- This pulley brings the belt's torque into the tilt reducer of a robot's wrist, through the wall of an oil room.
- Datum: the wrist's middle plane; z runs outward along the tilt axis.
- Reducer's input shaft: spline DIN 5480 16 × 1, 14 teeth, from z = 63 to 81, then a 24 mm bore to z = 100.
- Lip seal 24 × 40 × 7 between z = 105 and 112.
- Ball bearing 25 × 47 × 12 between z = 113 and 125, fitted from the spline's end.
- Belt: 8M, 12 mm wide, between z = 131 and 145, from an equal pulley of 24 teeth, which has its rim on the outer side. It goes on from outside.
- Peak torque 27.5 N m, a belt pull of 900 N; up to 2,950 rpm.
- Oil inside, dry outside.
- One per robot, 1,500 a year.

Pulley, seal track, bearing seat and spline must run true to each other, so they are one turned piece of C45. The seal's track is hardened, and both seats are ground.

Diameters rise toward the belt: a 15.8 mm spline, 24.03 for the seal, 25.01 for the bearing, then a 30 mm shoulder. The bearing thus slides over the seal's track without touching it and presses on only at its own seat. The step up to that seat is only 0.49 mm high, and with a sharp edge the ring could start askew and score it. So the seat begins at z = 113 with a cone, 0.3 mm high and 0.8 mm long, which starts the ring straight and leaves 11.2 mm of full seat. The track runs on into the reducer's 24 mm bore, where about 6 mm of it press in and centre that end. A cone leads it into seal and bore.

The belt pulls 19 mm outside the bearing's middle. That bends the seat with 900 × 19 / 1,534 = 11 MPa, and loads the bearing with about 1.7 kN. A 66 mm rim on the inner side keeps the belt off the wall. The outer side stays open, so the belt slips on.

The part in build123d (millimetres):

```python
"""Input pulley."""

from collections import namedtuple
from math import acos, asin, cos, degrees, hypot, pi, radians, sin, tan
from build123d import *

PLAY, PRESS = 0.04, 0.02  # on the diameter, taken off or added to the shaft
PITCH = {3: 0.5, 4: 0.7, 5: 0.8, 6: 1, 8: 1.25, 10: 1.5, 12: 1.75, 14: 1.5, 16: 2, 18: 1.5, 20: 2.5, 24: 2}  # M14, M18 and M24 are fine threads
CLEARANCE = {3: 3.4, 4: 4.5, 5: 5.5, 6: 6.6, 8: 9, 10: 11, 12: 13.5, 16: 17.5, 24: 26}
SUNK_HEAD = {6: 13.44, 16: 33.6}  # ISO 10642
BORE_CLIP, CLIP_GROOVE, CLIP_DEPTH = 2.5, 2.65, 1.5  # DIN 472, for bores of 68 to 75
Bolts = namedtuple("Bolts", "size count circle unused", defaults=((),))
Spline = namedtuple("Spline", "d teeth")  # DIN 5480, module 1
SPLINE_INNER = Spline(16, 14)
SPLINE_MIDDLE = Spline(30, 28)
SPLINE_OUTER = Spline(45, 44)
Motor = namedtuple("Motor", "flange thick body corner length cap spigot bolts shaft nose spline socket")
WRIST_MOTOR = Motor(142, 12, 132, 73, 210, 8, 130, Bolts(10, 4, 165), 32, 20, SPLINE_INNER, 38)  # IEC 60072 flange FF165
JOURNAL_D, JOURNAL_LENGTH, DRAW_SCREW_AT = 24, 30, 28  # seat of a pulley in a wrist motor's hollow shaft, and head of its centre screw
RELIEF = 11  # room for the hob behind a spline
PULLEY_TEETH = 24
PULLEY_D = 59.75
PULLEY_WIDTH = 14
PULLEY_RIM = 66
GROOVE_ROOT = 2.7
GROOVE_FLARE = 11
GROOVE_TIP = 0.9
GROOVE_DEPTH = 3.4
ARM_REAR = -160
BELT5_AT, BELT4_AT = -128, -97  # rear faces of the two rear pulleys
PULLEY_BEARING = (25, 47, 12)
INPUT_SEAL = (24, 40, 7)
SHAFT_SHOULDER = 118
BELT_AT = 131
PULLEY_BEARING_AT = 113
BEARING_LEAD = 0.3  # height of the cone that starts the bearing's ring on its seat
WAYS = {"+X": (1, 0, 0), "-X": (-1, 0, 0), "+Y": (0, 1, 0), "-Y": (0, -1, 0), "+Z": (0, 0, 1), "-Z": (0, 0, -1)}
HERE, FLIP = Location(), Rot(180, 0, 0)


def at(x, y, z, way="+Z"):
    """A place whose own z points that way. Its x is the frame's x, or y if it points along x."""
    return Plane((x, y, z), x_dir=(0, 1, 0) if "X" in way else (1, 0, 0), z_dir=WAYS[way]).location


def up(z):
    return Pos(0, 0, z)


def spin(angle):
    return Rot(0, 0, angle)


def polar(radius, angle):
    return radius * cos(radians(angle)), radius * sin(radians(angle))


def outline(points):
    """A polygon; a third number rounds that corner."""
    turn = sum(a[0] * b[1] - a[1] * b[0] for a, b in zip(points, [*points[1:], points[0]]))
    face = Face(Wire.make_polygon([p[:2] for p in (points if turn > 0 else points[::-1])]))
    for x, y, radius in (p for p in points if len(p) > 2):
        face = face.fillet_2d(radius, [face.vertices().sort_by_distance((x, y, 0))[0]])
    return face


def disc(d):
    return Face(Wire.make_circle(d / 2))


def hull(d0, d1, length):
    """Two circles and their tangents: d0 at the origin, d1 at x = -length."""
    lean = 90 + degrees(asin((d0 - d1) / 2 / length))
    (ax, ay), (bx, by) = polar(d0 / 2, lean), polar(d1 / 2, lean)
    bx -= length
    return Face(Wire([Edge.make_three_point_arc((ax, -ay), (d0 / 2, 0), (ax, ay)), Edge.make_line((ax, ay), (bx, by)),
                      Edge.make_three_point_arc((bx, by), (-length - d1 / 2, 0), (bx, -by)), Edge.make_line((bx, -by), (ax, -ay))]))


Gear = namedtuple("Gear", "module teeth shift backlash angle", defaults=(0, 0.15, 20))


def half_tooth(gear, r):
    """Half the angle that a tooth spans at this radius, in radians."""
    m, pressure, pitch = gear.module, radians(gear.angle), gear.module * gear.teeth / 2
    involute = lambda a: tan(a) - a
    return (pi * m / 2 + 2 * gear.shift * m * tan(pressure) - gear.backlash) / (2 * pitch) + involute(pressure) - involute(acos(min(pitch * cos(pressure) / r, 1)))


def tooth_points(gear, steps, radii=None):
    """The outline of involute teeth, the first on +x. A spline gives the radii of root and tip, and has a gap on +x."""
    m, pitch = gear.module, gear.module * gear.teeth / 2
    root, tip = radii or (pitch - m * (1.25 - gear.shift), pitch + m * (1 + gear.shift))
    low = root if radii else root + 0.3 * m
    flank = [(r := low + (tip - low) * k / steps, half_tooth(gear, r)) for k in range(steps + 1)]
    if not radii:
        flank = [(root, half_tooth(gear, low) + 0.22 * m / root), *flank]
    return [polar(r, degrees(pi * (2 * k + bool(radii)) / gear.teeth + side * a)) for k in range(gear.teeth) for side in (-1, 1) for r, a in flank[::-side]]


def spline_form(spline, backlash=0.1):
    return Gear(1, spline.teeth, (spline.d - spline.teeth - 1.1) / 2, backlash, 30)


def tip_d(spline):
    return spline.d - 0.2


def hub_bore(spline):
    return spline.d - 2


def root_d(spline):
    return spline.d - 2.3


def relief_d(spline):
    return spline.d - 2.6


def spline_shaft(spline):
    return tooth_points(spline_form(spline), 2, (root_d(spline) / 2, tip_d(spline) / 2))


def spline_hub(spline):
    """The broach's outline."""
    return tooth_points(spline_form(spline, 0), 2, (hub_bore(spline) / 2, spline.d / 2))


def pad(place, sketch, z0, z1, mode=Mode.ADD):
    """The sketch extruded from z0 to z1 of the place."""
    extrude(place * up(min(z0, z1)) * sketch, abs(z1 - z0), dir=Plane(place).z_dir, mode=mode)


def pocket(place, sketch, z0, z1):
    pad(place, sketch, z0, z1, Mode.SUBTRACT)


def turn(place, points, mode=Mode.ADD):
    """An outline of (radius, z) revolved about the place's z."""
    revolve(place * Rot(90, 0, 0) * outline(points), Axis(place), mode=mode)


Holes = namedtuple("Holes", "name places d depth kind sink", defaults=("drilled", 0))
Groove = namedtuple("Groove", "name place d")
Notch = namedtuple("Notch", "name place d length")
LEAD_IN = 0.8


def passing(name, places, size, depth, sunk=False):
    return Holes(name, places, CLEARANCE[size], depth, sink=SUNK_HEAD[size] if sunk else 0)


def drill_size(holes):
    """Diameter and depth of the drill that goes first."""
    if holes.kind == "tapped":
        return round(holes.d - PITCH[holes.d], 2), holes.depth + 3 * PITCH[holes.d]
    if holes.kind == "bored":
        return holes.d - 0.5, holes.depth
    return holes.d - (holes.kind == "reamed") * (0.15 if holes.d < 13 else 0.25), holes.depth


def cutters(feature):
    """The solids that a seat or a set of holes takes away."""
    spun = lambda points: Solid.revolve(Rot(90, 0, 0) * outline(points), 360, Axis.Z)
    r = feature.d / 2
    if isinstance(feature, Holes):
        drill, deep = drill_size(feature)
        mouth = [(feature.sink / 2, 0), (r, r - feature.sink / 2)] if feature.sink else [(r, 0)]
        floor = [(drill / 2, -feature.depth), (drill / 2, -deep)] if deep > feature.depth else []
        hole = spun([(0, 0), *mouth, (r, -feature.depth), *floor, (0, -deep)])
        return [place * hole for place in feature.places]
    if isinstance(feature, Groove):
        return [feature.place * up(BORE_CLIP - CLIP_GROOVE) * Solid.make_cylinder(r + CLIP_DEPTH, CLIP_GROOVE)]
    if isinstance(feature, Notch):
        end = Pos(feature.length / 2, 0) * Solid.revolve(spin(-90) * Rot(90, 0, 0) * outline([(0, -r), (r + 1, 1), (0, 1)]), 180, Axis.Z)
        vee = Solid.extrude(at(-feature.length / 2, 0, 0, "+X") * outline([(0, -r), (r + 1, 1), (-r - 1, 1)]), (feature.length, 0, 0))
        return [feature.place * (vee + end + spin(180) * end)]
    if feature.tail:
        return [feature.place * Solid.extrude(hull(feature.d, *feature.tail), (0, 0, feature.height))]
    wall = [(r, feature.mouth - LEAD_IN), (r + LEAD_IN, feature.mouth), (r + LEAD_IN, feature.height + 1)] if feature.mouth else [(r, feature.height)]
    return [feature.place * spun([(feature.island / 2, 0), (r, 0), *wall, (feature.island / 2, wall[-1][1])])]


def machine(features):
    add([solid for feature in features for solid in cutters(feature)], mode=Mode.SUBTRACT, clean=False)


Turning = namedtuple("Turning", "start outside inside chamfer threads cones mouths coves", defaults=((), 0.5, (), (), (), ()))
CONE_SLOPE = tan(radians(20))


def contour(turning, inside=False):
    """(radius, z) along the outside or the bore, with a lead-in at each end, and at each shoulder that is higher than the chamfer. Grooves stay sharp."""
    steps, out = (turning.inside, -1) if inside else (turning.outside, 1)
    if not steps:
        return [(0, turning.start), (0, turning.outside[-1][1])]
    ends, radii, points = [turning.start, *(z for _, z in steps)], [-out * 1e6, *(d / 2 for d, _ in steps), -out * 1e6], []
    groove = lambda k: 0 < k <= len(steps) and out * radii[k] < min(out * radii[k - 1], out * radii[k + 1])
    for k, (r, z0, z1) in enumerate(zip(radii[1:], ends, ends[1:]), 1):
        c0, c1 = (min(turning.chamfer, (z1 - z0) / 3) if r and out * (r - radii[n]) > turning.chamfer and not groove(n) else 0 for n in (k - 1, k + 1))
        cone0, cone1 = (max(out * (r - dict(turning.mouths if inside else turning.cones).get(z, 2 * r) / 2), 0) for z in (z0, z1))
        points += [(r - out * cone0, z0), (r, z0 + cone0 / CONE_SLOPE)] if cone0 else [(r - out * c0, z0), (r, z0 + c0)] if c0 else [(r, z0)]
        points += [(r, z1 - cone1 / CONE_SLOPE), (r - out * cone1, z1)] if cone1 else [(r, z1 - c1), (r - out * c1, z1)] if c1 else [(r, z1)]
    return points


def lathe(turning):
    turn(HERE, contour(turning) + contour(turning, inside=True)[::-1])
    for z, d, radius in turning.coves:
        revolve(Rot(90, 0, 0) * Pos(d / 2 + 2 * radius, z - radius) * hull(2 * radius, 2 * radius, radius), Axis.Z, mode=Mode.SUBTRACT)


def hob(teeth, z0, z1):
    """A spline or a gear."""
    points = spline_shaft(teeth) if isinstance(teeth, Spline) else tooth_points(teeth, 4)
    pocket(HERE, disc(2 * max(hypot(*p) for p in points) + 1) - outline(points), z0, z1)


def broach(spline, z0, z1):
    pocket(HERE, outline(spline_hub(spline)), z0, z1)


PULLEY_LENGTH = 24  # of the two pulleys on the tubes, with their hubs
STUB = 16  # length of a stub's spline
STUB_FROM = WRIST_MOTOR.nose - JOURNAL_LENGTH - RELIEF - STUB  # in a wrist motor, from its flange


def stub(start):
    return [(tip_d(SPLINE_INNER), start + STUB), (relief_d(SPLINE_INNER), start + STUB + RELIEF)]


CLIP_AT = BELT_AT + PULLEY_WIDTH + 2
Pulley = namedtuple("Pulley", "turning rim open_side spline holes", defaults=((),))


def stub_pulley(start, necks, face, holes=(), leads=()):
    cone = start + STUB + RELIEF, round(necks[0][0]) - 2
    return Pulley(Turning(start, [*stub(start), *necks, (PULLEY_RIM, face), (PULLEY_D, face + PULLEY_WIDTH)], cones=[cone, *leads]), face, face + PULLEY_WIDTH, SPLINE_INNER, holes)


def motor_pulley(belt_at):
    """Its journal slides into the motor's shaft, and a centre screw clamps its shoulder, so the spline takes only torque.
    The belt's 900 N at peak bend the journal with 33 MPa."""
    face = belt_at - ARM_REAR
    holes = [Holes("head of the centre screw", [up(face + PULLEY_WIDTH)], 11, face + PULLEY_WIDTH - DRAW_SCREW_AT, "flat"),
             passing("centre screw", [up(STUB_FROM) * FLIP], 6, DRAW_SCREW_AT - STUB_FROM + 4)]
    return stub_pulley(STUB_FROM, [(JOURNAL_D - PLAY / 2, WRIST_MOTOR.nose), (WRIST_MOTOR.shaft, face - 2)], face, holes)


def tube_pulley(spline):
    steps = [(PULLEY_D, PULLEY_WIDTH), (PULLEY_RIM, PULLEY_WIDTH + 2), (spline.d + 9, PULLEY_LENGTH)]
    return Pulley(Turning(0, steps, [(hub_bore(spline), PULLEY_LENGTH)]), PULLEY_WIDTH, 0, spline)


SMALL_HUB = [(hub_bore(SPLINE_INNER), CLIP_AT)]
PULLEYS = {
    "motor 4": motor_pulley(BELT4_AT), "motor 5": motor_pulley(BELT5_AT), "outer": tube_pulley(SPLINE_OUTER), "middle": tube_pulley(SPLINE_MIDDLE),
    "input": stub_pulley(64, [(INPUT_SEAL[0] + 1.5 * PRESS, PULLEY_BEARING_AT), (PULLEY_BEARING[0] + PRESS / 2, PULLEY_BEARING_AT + PULLEY_BEARING[2]), (30, BELT_AT - 2)], BELT_AT,
                         leads=[(PULLEY_BEARING_AT, PULLEY_BEARING[0] + PRESS / 2 - 2 * BEARING_LEAD)]),
    "cross": Pulley(Turning(SHAFT_SHOULDER, [(24, BELT_AT), (PULLEY_D, CLIP_AT - 2), (PULLEY_RIM, CLIP_AT)], SMALL_HUB), CLIP_AT - 2, BELT_AT, SPLINE_INNER),
    "bend": Pulley(Turning(SHAFT_SHOULDER, [(24, BELT_AT - 2), (PULLEY_RIM, BELT_AT), (PULLEY_D, CLIP_AT)], SMALL_HUB), BELT_AT, CLIP_AT, SPLINE_INNER),
}


def groove_side(d):
    """One side of the groove that lies on +x: the centre of its root, both ends of its flank, and the centre and end of its rounded tip."""
    root, along, across = Vector(d / 2 - GROOVE_DEPTH + GROOVE_ROOT, 0), Vector(*polar(1, GROOVE_FLARE)), Vector(*polar(1, GROOVE_FLARE + 90))
    foot, beside = root + across * GROOVE_ROOT, root + across * (GROOVE_ROOT + GROOVE_TIP)
    flank = along * (((d / 2 - GROOVE_TIP) ** 2 - beside.dot(across) ** 2) ** 0.5 - beside.dot(along))
    return [(p.X, p.Y) for p in (root, foot, foot + flank, beside + flank, (beside + flank).normalized() * (d / 2))]


def belt_grooves(d, teeth):
    _, foot, top, _, crest = groove_side(d)
    with BuildSketch() as sketch:
        with BuildLine():
            RadiusArc((d / 2 - GROOVE_DEPTH, 0), foot, GROOVE_ROOT)
            Line(foot, top)
            RadiusArc(top, crest, -GROOVE_TIP)
            Polyline(crest, (d / 2 + 2, crest[1]), (d / 2 + 2, 0))
            mirror(about=Plane.XZ)
        groove = make_face(mode=Mode.PRIVATE)
        with PolarLocations(0, teeth):
            add(groove)
    return sketch.sketch


pulley = PULLEYS["input"]

with BuildPart() as part:
    lathe(pulley.turning)
    pocket(HERE, belt_grooves(PULLEY_D, PULLEY_TEETH), pulley.rim, pulley.open_side)
    if pulley.turning.inside:
        broach(pulley.spline, pulley.turning.start, pulley.turning.outside[-1][1])
    else:
        hob(pulley.spline, pulley.turning.start, pulley.turning.start + STUB)
    if pulley.holes:
        machine(pulley.holes)

result = part.part
```
